The forearm of an industrial robot is open on both flanks near the wrist. One side shows a belt drive, the other a loop of cable, and the same cover must close either to IP54, 600 a year.

Take the wrist axis as zero, with distances counted back along the arm. The flat joint lies 72 mm from the arm's centre plane, ends at a step in the casting 370 mm back, and has a gasket 0.8 mm thick when squeezed. M4 threads lie at 75, 165, 260 and 350 mm, each 48 mm above and below the centreline, with one more on the centreline 60 mm ahead of the axis. Pulleys at 0 and 147.5 mm stand up to 16.8 mm above the joint. On the other flank the cable stands up to 12 mm above it.

Outside, the cover should carry on the cast arm's smooth surface, about 94 mm from the centre plane at its widest. It gets knocks from passing workpieces and comes off for belt service.

The cover has to continue a doubly curved casting and survive knocks. I cast it in sand from A356, like a slice of the arm's own skin, and have it heat treated to T6. A pattern is affordable at this volume, and metal stands up to blows better than a thin plastic shell.

The wall is 4 mm. That leaves 18 mm of depth inside, or 18.8 with the gasket, and so 2 mm over the pulleys.

Nine solid pillars, about 18 mm across at the joint, stand where the screws go. Each has a recess 9 mm across from outside, which takes the M4 head and leaves 5 mm of metal under it, or 3 mm at the rear pair. The clamping force therefore goes straight to the gasket and doesn't bend the shell. At that pair, 350 mm back, the skin curves away sooner: with 5 mm of metal the seat would end 2.1 mm outside the screw's centre, and the head would overhang it by about 1.4 mm. Those two recesses therefore go 2 mm deeper, where the seat reaches about 3.8 mm out and carries the whole head. M4 x 12 screws fit all nine places: at the rear pair they enter the arm's threads by 8.2 mm, of the 9 mm that are tapped.

The joint face is milled flat from the inside and the recesses from the outside. The shape is symmetrical about the arm's centreline, so one casting fits both flanks.

The model, in CadQuery:

```python
"""Side cover, on the +y flank. x runs forward along the arm, with the wrist axis at x = 870; y is counted from the arm's centre plane, without the gasket."""

import math
import cadquery as cq

STOCK = 3  # height cleared when the joint face is milled; the casting stands 2 proud there
DRAFT = 1.5
M4_CLEAR = 4.5

FOREARM_ROWS = [(175, 100, 100, 2), (199, 96, 96, 2), (226, 84, 82, 2.1), (265, 79, 76, 2.3), (380, 81, 71, 2.8), (500, 89, 65, 3.6),
                (640, 94, 61, 4), (870, 94, 62, 6), (901, 93, 55, 6), (928, 86, 35, 5), (940, 60, 14, 4)]  # x, half width, half height, fullness
SIDE_Y, SIDE_FROM, SIDE_WALL = 72, 500, 4
SIDE_SCREWS = [(x, z) for x in (520, 610, 705, 795) for z in (-48, 48)] + [(930, 0)]
SIDE_SEAT, REAR_SEAT = 77, 75  # the skin curves away sooner at the rear pair of screws, so their heads sit deeper


def section(x, half, height, n, slope):
    """The outline across x. n: 2 an ellipse, 6 nearly square, above and below the parting at z = 0, from which both halves lean in."""
    edges = []
    lean = min(slope * height, 0.6 * half)
    turns = [k * math.pi / 400 for k in range(401)]
    rise = [abs(math.sin(t)) ** (2 / n) if 0 < k < 400 else 0 for k, t in enumerate(turns)]
    for high in (height, -height):
        fine = [cq.Vector(x, (half - lean * r) * math.copysign(abs(math.cos(t)) ** (2 / n), math.cos(t)), high * r)
                for t, r in zip(turns, rise)]
        run = [0]
        for a, b in zip(fine, fine[1:]):
            run.append(run[-1] + (b - a).Length)
        points = [fine[0]]
        for k in range(1, 12):
            s = run[-1] * k / 12
            i = sum(r <= s for r in run) - 1
            points.append(fine[i] + (fine[i + 1] - fine[i]) * ((s - run[i]) / (run[i + 1] - run[i])))
        points.append(fine[-1])
        ways = [cq.Vector(0, -lean, way * high).normalized() * (run[-1] / 12) for way in (1, -1)]
        edges.append(cq.Edge.makeSpline(points, tangents=ways, parameters=list(range(13)), scale=False))
    return cq.Wire.assembleEdges(edges)


def even(rows):
    """Rows at even steps, on curves that pass through the given ones and never overshoot them."""
    steps = [math.hypot(b[0] - a[0], max(abs(v - u) for u, v in zip(a[1:3], b[1:3]))) for a, b in zip(rows, rows[1:])]
    rates = [[(v - u) / h for u, v in zip(a, b)] for a, b, h in zip(rows, rows[1:], steps)]
    slopes = [rates[0], *([2 * p * q / (p + q) if p * q > 0 else 0 for p, q in zip(a, b)] for a, b in zip(rates, rates[1:])), rates[-1]]
    out, count = [], min(max(round(sum(steps) / 20), 14), 40)
    for i in range(count):
        s, k = i * sum(steps) / (count - 1), 0
        while k < len(steps) - 1 and s > steps[k]:
            s, k = s - steps[k], k + 1
        t, h = s / steps[k], steps[k]
        out.append([(1 + 2 * t) * (1 - t) ** 2 * a + t * (1 - t) ** 2 * h * p + t * t * (3 - 2 * t) * b + t * t * (t - 1) * h * q
                    for a, b, p, q in zip(rows[k], rows[k + 1], slopes[k], slopes[k + 1])])
    return out


def body(rows, wall=0):
    """A smooth solid through rows (x, half width, half height, n); with a wall, the room inside it."""

    def slope(rows, k, i):
        a, b = rows[max(k - 1, 0)], rows[min(k + 1, len(rows) - 1)]
        return (b[i] - a[i]) / (b[0] - a[0])

    inset = [(r[0], *(r[i] - wall * math.hypot(1, slope(rows, k, i)) for i in (1, 2)), r[3]) for k, r in enumerate(rows)]
    fine = even(inset)
    steep = [min(math.hypot(1, abs(slope(fine, k, 1))), 4) for k in range(len(fine))]
    wires = [section(*r, math.tan(math.radians(DRAFT)) * s) for r, s in zip(fine, steep)]
    return cq.Workplane(obj=cq.Solid.makeLoft(wires))


def behind(y):
    """All of the forearm's skin that lies short of y."""
    return cq.Workplane("XY").box(900, y + 120, 220, centered=(False, False, True)).translate((100, -120, 0))


def rear(low, high):
    """All that lies behind the cover's rear end, which leans from x = low at y = 60 to x = high at y = 110."""
    return cq.Workplane("XY").polyline([(100, 60), (low, 60), (high, 110), (100, 110)]).close().extrude(110, both=True)


def sunk(y, points, d, depth):
    """Round cutters that run from y towards the outside."""
    return cq.Workplane("XZ", origin=(0, y, 0)).pushPoints(points).circle(d / 2).extrude(-depth)


def side_cover_form():
    return body(FOREARM_ROWS).cut(behind(SIDE_Y - 2)).cut(rear(SIDE_FROM + 0.6, SIDE_FROM + 2.6))


def side_cover_core():
    core = body([*FOREARM_ROWS[4:9], (921, 89, 42, 5.4), (934, 72, 26, 4.5)], SIDE_WALL)
    core = core.cut(behind(SIDE_Y - 2)).cut(rear(SIDE_FROM + 8, SIDE_FROM + 6))
    for x, z in SIDE_SCREWS:
        boss = cq.Solid.makeCone(9, 8, 32, cq.Vector(x, SIDE_Y - 4, z), cq.Vector(0, 1, 0))
        core = core.cut(cq.Workplane(obj=boss))
    return core


def make_side_cover():
    joint_face = (
        cq.Workplane("XY")
        .box(460, STOCK, 140, centered=(True, False, True))
        .translate((SIDE_FROM + 220, SIDE_Y - STOCK, 0))
    )
    return (
        side_cover_form()
        .cut(side_cover_core())
        .cut(joint_face)
        .cut(sunk(SIDE_Y, SIDE_SCREWS, M4_CLEAR, SIDE_SEAT - SIDE_Y))  # screws
        .cut(sunk(SIDE_SEAT, SIDE_SCREWS[2:], 9, 14))  # screw notches
        .cut(sunk(REAR_SEAT, SIDE_SCREWS[:2], 9, 14))  # rear screw notches
    )


result = make_side_cover()
```
